This skin closes the port side of a small aircraft's body, a cone of 116 mm outside radius at station 0 and 95 at 865, from the belly's centreline to a cover whose edge lies 43° from the top. It lets through two wing roots of 33.5 × 15 mm, which reach 18 ahead of their spars and 15.5 behind (spars at station 41, 62 below the axis, pitched 3°; station 786, 50 above, pitched 1.5°), a belly door from 339 to 525 that reaches 33° up, a 24 × 14 mm socket at 305 and 90° with M3 screws 16 mm either way, a 24.7 mm duct at 595 and 156°, and a 6 mm aerial at 215 and 165°. End caps take M3 screws 8 mm from the ends, at 70° and 160° in front, 80° and 150° behind; centreline bolts are M4 at 62, 90, 118 and 753, and M3 at 556 and 584. The skin joins the front and rear halves of an inner frame past the door, from −10 to 40 °C; 20 a year.

The shell has to be light, but it also carries load between the two halves of the frame. At 20 a year one forming tool pays and a steel mould does not, so I form it from ABS, 1.6 mm thick.

The section spans 137° of arc, from the belly to the cover's edge. That is less than a half circle, so it lifts off the tool without an undercut. The openings and holes are cut afterwards.

ABS grows about 0.09 mm per metre and kelvin. Over 864 mm and 30 K that is 2.3 mm, so the shell is bonded to the frame with an elastic adhesive. It also stops 0.3 mm short of each end cap. That gap need not take up the growth, as the caps are screwed to the shell and move with it.

The lower edge stands 0.15 mm off the centreline. The belly bolts therefore pass through half holes, which the opposite shell completes. The wing-root slots have 0.3 mm of play all round, and M3 holes are 3.4 mm.

The part in CadQuery (millimetres):

```python
"""Port shell. x points to port, y aft and z up from the body's axis; the brief's station 0 is at y = 205."""

import math
import cadquery as cq

NOSE_Y, BODY_R = 205, 116
TAIL_Y, TAIL_R = 1070, 95
WALL = 1.6
SLIP = 0.15  # from the centreline to the shell's lower edge
SPIGOT_L = 16
NOSE_SCREW_ANGLES, TAIL_SCREW_ANGLES = (70, 160), (80, 150)  # from the top
SEAM_ANGLE = 43
SEAM_GAP = 0.6
VENT_Y, VENT_ANGLE, VENT_D = 800, 156, 25  # cooling inlet, which also drains
ARMING_Y, ARMING_WINDOW, ARMING_R, ARMING_PITCH = 510, (24, 14), 3.5, 32  # XT90 panel socket
STUB_Y, STUB_ANGLE, STUB_HOLE = 420, 165, 6.5  # video antenna under the belly
PYLON_Y = 250
PYLON_BOLTS = (17, 45, 73)
STUD_Y = 958
FRONT = (246, -62, 3)  # y and z of the spar, incidence
REAR = (991, 50, 1.5)
SPAR = 12
PLUG_AT = (11, -2)
HOSE_AT = (-13, -1)
DUCT_D = 7.4
HATCH_YS = (544, 730)
HATCH_ANGLE = 33
HATCH_CORNER = 7.5
HINGE_SCREW_YS = (761, 789)
CLEAR = {3: 3.4, 4: 4.5}


def sin(a):
    return math.sin(math.radians(a))


def cos(a):
    return math.cos(math.radians(a))


SLOPE = (BODY_R - TAIL_R) / (TAIL_Y - NOSE_Y)


def body_r(y):
    return BODY_R - SLOPE * (y - NOSE_Y)


def on_body(y, angle):
    """A place on the skin, at an angle from the top toward port: z points outward and y aft."""
    around = cq.Location((0, 0, 0), (0, 1, 0), angle)
    return around * cq.Location((0, y, body_r(y)), (1, 0, 0), -math.degrees(math.atan(SLOPE)))


SEAM_SLOPE = math.degrees(math.atan(SLOPE * cos(SEAM_ANGLE)))
SEAM = cq.Location((0, NOSE_Y, BODY_R * cos(SEAM_ANGLE)), (1, 0, 0), -SEAM_SLOPE)
NOSE_SCREWS = [on_body(NOSE_Y + SPIGOT_L / 2, a) for a in NOSE_SCREW_ANGLES]
TAIL_SCREWS = [on_body(TAIL_Y - SPIGOT_L / 2, a) for a in TAIL_SCREW_ANGLES]
ARMING = on_body(ARMING_Y, 90)
ARMING_HOLES = [ARMING * cq.Location((0, end * ARMING_PITCH / 2, 0)) for end in (1, -1)]
STUB = on_body(STUB_Y, STUB_ANGLE)
VENT = on_body(VENT_Y, VENT_ANGLE)
PYLON = on_body(PYLON_Y, 180)
PYLON_HOLES = [PYLON * cq.Location((0, y, 0)) for y in PYLON_BOLTS]
STUD = on_body(STUD_Y, 180)
HINGE_HOLES = [on_body(y, 180) for y in HINGE_SCREW_YS]


def belt(circles):
    """The outline drawn taut round circles (x, y, radius), which are listed anticlockwise."""
    normals = []
    for (x0, y0, r0), (x1, y1, r1) in zip(circles, circles[1:] + circles[:1]):
        normals.append(math.degrees(math.atan2(y1 - y0, x1 - x0) - math.acos((r0 - r1) / math.hypot(x1 - x0, y1 - y0))))
    arcs = []
    for (x, y, r), start, end in zip(circles, normals[-1:] + normals, normals):
        arcs.append([(x + r * cos(a), y + r * sin(a)) for a in (start + (end - start) % 360 * k / 2 for k in range(3))])
    outline = cq.Workplane("YZ").moveTo(*arcs[-1][-1])
    for start, middle, end in arcs:
        outline = outline.lineTo(*start).threePointArc(middle, end)
    return outline.close()


def spigot_outline(play=0):
    """What of a root collar passes through the shell: round the hoses' duct, the sleeve and the servo's lead."""
    flanks = [(end * (SPAR / 2 - 1), 0, SPAR / 2 + 1.5 + play) for end in (-1, 1)]
    return belt([(*HOSE_AT, DUCT_D / 2 + 1.3 + play), *flanks, (*PLUG_AT, 4.5 + play), *flanks[::-1]])


def root_slot(wing):
    """The slot in a shell for a collar's spigot."""
    y, z, incidence = wing
    slot = spigot_outline(0.3).extrude(BODY_R + 5)
    return slot.rotate((0, 0, 0), (1, 0, 0), -incidence).translate((0, y, z))


def hatch():
    """The belly opening."""
    y0, y1 = HATCH_YS
    return (
        cq.Workplane("YZ")
        .polyline([(y0, -130), (y1, -130), *((y, -body_r(y) * cos(HATCH_ANGLE)) for y in (y1, y0))])
        .close()
        .extrude(BODY_R + 5)
        .edges("|X and (not <Z)")
        .fillet(HATCH_CORNER)
    )


def shell_holes():
    """Place and size of each hole that is drilled square to a shell."""
    holes = [(place, CLEAR[3]) for place in NOSE_SCREWS + TAIL_SCREWS + ARMING_HOLES + HINGE_HOLES]
    holes += [(place, CLEAR[4]) for place in (*PYLON_HOLES, STUD)]
    return holes + [(VENT, VENT_D), (STUB, STUB_HOLE)]


def arming_window():
    return (
        cq.Workplane("YZ", origin=(0, ARMING_Y, 0))
        .rect(ARMING_WINDOW[0] + 0.8, ARMING_WINDOW[1] + 0.6)
        .extrude(BODY_R + 5)
        .edges("|X")
        .fillet(ARMING_R)
    )


front, back = NOSE_Y + SEAM_GAP / 2, TAIL_Y - SEAM_GAP / 2
shell = (
    cq.Workplane("YZ")
    .polyline([(y, body_r(y) - depth) for y, depth in ((front, 0), (back, 0), (back, WALL), (front, WALL))])
    .close()
    .revolve(360, (0, 0, 0), (1, 0, 0))
)

for place, d in shell_holes():
    shell = shell.cut(cq.Workplane(cq.Plane(place)).workplane(offset=2).circle(d / 2).extrude(-WALL - 4))

for opening in (root_slot(FRONT), root_slot(REAR), hatch(), arming_window()):
    shell = shell.cut(opening)

# the port side, below the seam
below_seam = (
    cq.Workplane(cq.Plane(SEAM))
    .workplane(offset=-SEAM_GAP / 2)
    .center(SLIP, 0)
    .rect(2 * BODY_R, 2 * TAIL_Y, centered=(False, True))
    .extrude(-3 * BODY_R)
)
shell = shell.intersect(below_seam)

result = shell
```
